- Links the arm yaw servo of a small robot to its elbow.
- A spigot enters each end: 17.47 mm in diameter, 13 mm long. The shoulders behind them are 39 mm apart, and the smaller is 20 mm wide.
- From each shoulder: an M3 screw through one wall at 5 mm, both on the same side; a 3 mm spring pin through both walls at 9.5 mm, square to the screws.
- Twist 2.5 N m at servo stall; bending 4.8 N m when both shoulder servos stall together.
- No rattle; light; visible.
- 20 a year.

Stock tube is the cheapest stiff link, and 20 mm outside runs flush with the smaller shoulder. I saw 6061 tube with a 1.5 mm wall to 39 mm.

A drawn bore isn't true enough for a spigot with no rattle, so it is reamed to 17.5 mm, which leaves 0.03 mm of play. The spigots fill two thirds of the length, so I ream right through. The wall is then 1.25 mm.

Bending is no worry: 4800 N mm on a section modulus of 325 mm³ gives 15 MPa. The pin holes see more. Twist puts about 2.5 / 0.0188 = 133 N on each wall, and over 3 x 1.25 mm that is 36 MPa, still low for 6061.

The screw holes are 3.2 mm and go through one wall only; the pin holes are 3 mm through both. The tube is anodised dark grey.

CAD program (CadQuery, mm):

```python
"""Upper arm tube."""

import cadquery as cq

ARM_TUBE = 20
UPPER_ARM_TUBE = 39
TUBE_HOLE_AT, TUBE_PIN_AT = 5, 9.5  # dowel or cross screw; cross pin
REAMED_WALL = 1.25
TUBE_PIN_D = 3

d = ARM_TUBE
length = UPPER_ARM_TUBE

# Holes in the wall at +y
tube_holes = (
    cq.Workplane("XZ")
    .pushPoints([(0, TUBE_HOLE_AT), (0, length - TUBE_HOLE_AT)])
    .circle(3.2 / 2)
    .extrude(-d)
)

# Cross pins through both walls
tube_pins = (
    cq.Workplane("YZ")
    .pushPoints([(0, length - TUBE_PIN_AT), (0, TUBE_PIN_AT)])
    .circle(TUBE_PIN_D / 2)
    .extrude(d, both=True)
)

result = (
    cq.Workplane("XY")
    .circle(d / 2)
    .circle(d / 2 - REAMED_WALL)
    .extrude(length)
    .cut(tube_holes)
    .cut(tube_pins)
)
```
